The live interior of a wall-mounted panelboard lifts out of its cabinet after four wing nuts are undone. Each nut sits on a stud that stands in the cabinet's back.

- Heights are from the back's inner face.
- The back is 2 mm steel with a hexagonal hole, 8.1 mm across flats. Behind it, 5 mm remain to the building's wall.
- A cross support, 2.5 mm thick with an 11.5 mm hole, must rest 11.5 mm up.
- Over it go a 2.5 mm spring washer and an M10 wing nut, 6.5 mm high.
- The interior with breakers and dead front is estimated at 1,070 N, or 270 N a stud, acting along the back.
- The stud must not turn when the nut is tightened, and can't be reached from behind once the cabinet hangs.
- Indoors; 4,000 a year.

Turning the wing nut must not turn the stud, and nobody can hold it from behind. Its spigot is therefore riveted: it swells into the hexagonal hole and forms a 12 mm head, 2 mm high, behind the sheet. That leaves 3 mm to the wall. Mild steel is soft enough to be upset in this way. The stud is turned and threaded from bar in one chucking and copper plated. Its spigot is turned round, 8 mm in diameter and 6.6 mm long: hexagon and head take 332 mm3, and 332 / 50.3 = 6.6.

The shoulder is 11.5 mm high, which sets the support's level. Its 20 mm diameter steadies the stud on thin sheet: 270 N at the support's mid-thickness gives 270 x 12.75 = 3.4 N m, and over the 10 mm radius this pulls only 340 N on the spigot.

Above the shoulder stand 16 mm, of which support, washer and nut use 11.5. A 7.7 mm relief, 3.8 mm long, lets the M10 thread run out. The nut starts 5 mm up, so it engages full thread.

CAD program (FreeCAD, mm):

```python
"""Shoulder stud, drawn as riveted into the back: its spigot, turned round, has swelled into the hexagonal hole, so that the wing nut can't turn it.

Origin: on the back's inner face."""

import math

import FreeCAD as App
import Part
from FreeCAD import Vector

BOX_T = 2
BOSS_H = 5
FLOOR = BOSS_H + BOX_T  # the back's inner face, from the building's wall
STUD_D, STUD_L = 10, 16
STUD_SHOULDER_D = 20
STUD_RELIEF = (7.7, 3.8)
STUD_HEX, STUD_HEAD = 8.1, (12, 2)  # its hole in the back, and the head riveted behind it
FRAME_T = 2.5
CROSS_TOP = 21  # the support's top face, from the building's wall
STUD_SHOULDER_H = CROSS_TOP - FRAME_T - FLOOR

neck_d, neck_l = STUD_RELIEF
shoulder = Part.makeCylinder(STUD_SHOULDER_D / 2, STUD_SHOULDER_H)
neck = Part.makeCylinder(neck_d / 2, neck_l, Vector(0, 0, STUD_SHOULDER_H))
thread = Part.makeCylinder(STUD_D / 2, STUD_L - neck_l, Vector(0, 0, STUD_SHOULDER_H + neck_l))  # M10
thread = thread.makeChamfer(1, [max(thread.Edges, key=lambda e: e.CenterOfMass.z)])

hex_r = STUD_HEX / 2 / math.cos(math.pi / 6)  # to a corner
corners = [
    Vector(hex_r * math.cos(math.radians(a)), hex_r * math.sin(math.radians(a)), 0)
    for a in range(90, 450, 60)
]
spigot = Part.Face(Part.makePolygon(corners + corners[:1])).extrude(Vector(0, 0, -BOX_T))

head = Part.makeCylinder(STUD_HEAD[0] / 2, STUD_HEAD[1], Vector(0, 0, -BOX_T - STUD_HEAD[1]))
head = head.makeFillet(1, [min(head.Edges, key=lambda e: e.CenterOfMass.z)])

result = shoulder.multiFuse([neck, thread, spigot, head]).removeSplitter()
Part.show(result)
```
